A coaxial stub matches a 300 W, 2.45 GHz generator to a plasma. Its working length is set by a movable short circuit between the stub's inner rod and its outer wall; that is the part to design. Distances are from the axis of the main line.

- Outer wall: silver-plated aluminium, threaded M15 x 1 from 10 mm to its open end at 48 mm.
- Inner rod: 6 mm, silver plated, on the same axis.
- The face towards the line must stand anywhere from 12 to 38 mm.
- A lock ring, 4 mm thick, screws in behind and must not stand out of the open end.
- Contact to the rod: a canted-coil spring, 1.6 mm coil, which slides along the rod.
- Adjustment: by hand with a key from the open end, round the rod, with power off. It must then stay put.
- Each source has one, so 150 a year.

The short has to move 26 mm and then hold still while it carries microwave current. A threaded ring does both: each turn moves it 1 mm, and the lock ring jams it against the thread, which also makes the outer contact.

At the far setting, 48 - 38 - 4 = 6 mm is left for it, and I use all of that as length.

The bore is 6.3 mm, so the ring clears the rod by 0.15 mm and only the spring touches it. The spring's groove is 8.6 mm across, which leaves (8.6 - 6) / 2 = 1.3 mm for a 1.6 mm coil and keeps it pressed on the rod. The groove starts 1 mm behind the front face, so the current's path to the spring is short.

A slot 2 mm wide and 1.5 mm deep across the back takes the key and stops 1.65 mm short of the groove. Free-cutting brass suits the fine thread and the groove, turned from bar. Silver plating carries the current.

The part in build123d (millimetres):

```python
"""Tuning short. It screws along the stub's bore; the spring in its groove slides on the inner rod.

z = 0 is the face towards the line, and z runs towards the open end.
"""

from build123d import *

SHORT_THREAD = 15
EDGE = 0.3
ROD_D = 6
SHORT_T = 6
SHORT_BORE = ROD_D + 0.3
CONTACT_GROOVE_D = 8.6
CONTACT_GROOVE_W = 1.85
CONTACT_GROOVE_Z = 1
KEY_SLOT_W = 2
KEY_SLOT_DEPTH = 1.5
BASE = (Align.CENTER, Align.CENTER, Align.MIN)


def rod(d, start, end, mode=Mode.ADD):
    """A cylinder along z."""
    with Locations((0, 0, start)):
        Cylinder(d / 2, end - start, align=BASE, mode=mode)


def bore(d, start, end):
    rod(d, start, end, Mode.SUBTRACT)


def slotted_ring(inside, thickness):
    rod(SHORT_THREAD, 0, thickness)
    chamfer(edges().filter_by(GeomType.CIRCLE), 2 * EDGE)
    Hole(inside / 2)
    with Locations((0, 0, thickness)):
        Box(SHORT_THREAD, KEY_SLOT_W, 2 * KEY_SLOT_DEPTH, mode=Mode.SUBTRACT)


with BuildPart() as short:
    slotted_ring(SHORT_BORE, SHORT_T)
    bore(CONTACT_GROOVE_D, CONTACT_GROOVE_Z, CONTACT_GROOVE_Z + CONTACT_GROOVE_W)

result = short.part
```
